Please design the far side rail of a fire unit's skid, 60 a year. Datum: the rail's outer face, its front end, and the truck bed it stands on.

The skid is 2,210 mm long with its deck at 102 mm. Cross members come in flush with the deck; their tops stop 45 mm inside the outer face, while their legs run on beneath to within 5 mm of it. Two fork tunnels, 270 x 60 mm outside, pass through at right angles, centred 640 and 1,680 mm from the front end, with their tops at 97 mm. A drain cap, 27 mm across flats, ends just inside the outer face at 1,870 mm along and 59 mm up. It must take a 27 mm socket, 37 mm in outside diameter, from outboard.

The full unit, 10.2 kN, hangs from lifting loops welded on top of the rails, 60 mm from the rail ends; this rail carries half. There is 80 mm free outboard. It lives outdoors.

The rail has to meet the cross members at deck height, stand on the bed and let two tunnels through. A Z section does this in one piece: the 45 mm top flange points inboard to the members' tops, and the foot stands 40 mm outboard. It is 4.76 mm S235, laser cut and folded, then welded in and painted.

The fork openings are 270.6 mm wide, which leaves 0.3 mm a side for fitting. They start 37 mm up and run through the upper bend, 12.5 mm into the flange, so the tunnel slides in under the strip of flange that remains. Their corners have an 8 mm radius, like the tunnel's.

That strip and the lower web are the weak section. Hung full, the moment at the opening's inner edge is about 1,200 Nm; over 14,000 mm³ that is 86 MPa, before counting the tunnel's help. A 44 mm hole lets the socket reach the drain cap.

The part in CadQuery (millimetres):

```python
"""Far rail. X = 0 is the middle of its length, and the front end lies at X = -1105. Y = 0 is the outer face, with +Y outboard, and Z = 0 the truck bed."""

from math import radians, tan
import cadquery as cq

T5 = 4.76
T6 = 6.35
BEND_R = T5
WELD_GAP = 0.3
GAS_GRIP = 13  # 1/2-14 NPT
GAS_REACH = 29
SKID_L = 2210
DECK = 102
FLANGE = 45
COPE = 2 * T5 + 3  # clears a fold
FORK_X = (640, 1680)
FORK_W = 270
FORK_H = 60
FORK_R = 8
FORK_TOP = DECK - T5
POST = 50.8
STAND_H = 415
BEAM_Z = STAND_H - POST / 2
BOSS_L = 26
FOAM_D = 711
FOAM_X = 1870
PIPE_X = 1435
DIP_TILT = 10
FOAM_Z = BEAM_Z + (FOAM_X - PIPE_X) * tan(radians(DIP_TILT))
DRAIN_HOLE = 44
CLOSE_L = 29
DRAIN_Z = FOAM_Z - FOAM_D / 2 + T6 - BOSS_L - CLOSE_L + 2 * GAS_GRIP - GAS_REACH

Nearest = cq.selectors.NearestToPointSelector

# A Z section: its top flange lies inboard, under the lifting loops, and its foot stands outboard.
rail = (
    cq.Workplane("YZ")
    .workplane(offset=-SKID_L / 2)
    .polyline([
        (FLANGE - T5, 0),
        (-T5, 0),
        (-T5, DECK - T5),
        (-FLANGE, DECK - T5),
        (-FLANGE, DECK),
        (0, DECK),
        (0, T5),
        (FLANGE - T5, T5),
    ])
    .close()
    .extrude(SKID_L)
    .edges(Nearest((0, 0, T5)) + Nearest((0, -T5, DECK - T5)))
    .fillet(BEND_R)
    .edges(Nearest((0, -T5, 0)) + Nearest((0, 0, DECK)))
    .fillet(BEND_R + T5)
)

forks = (
    cq.Workplane("XZ", origin=(0, 0, FORK_TOP - WELD_GAP))
    .pushPoints([(x - SKID_L / 2, 0) for x in FORK_X])
    .rect(FORK_W + 2 * WELD_GAP, 2 * FORK_H)
    .extrude(COPE)
    .edges("|Y")
    .fillet(FORK_R)
)
rail = rail.cut(forks)  # the fork openings run right through the upper bend

drain = (
    cq.Workplane("XZ", origin=(FOAM_X - SKID_L / 2, 0, DRAIN_Z))
    .circle(DRAIN_HOLE / 2)
    .extrude(T5)
)
rail = rail.cut(drain)  # reaches the foam tank's drain cap

result = rail
```
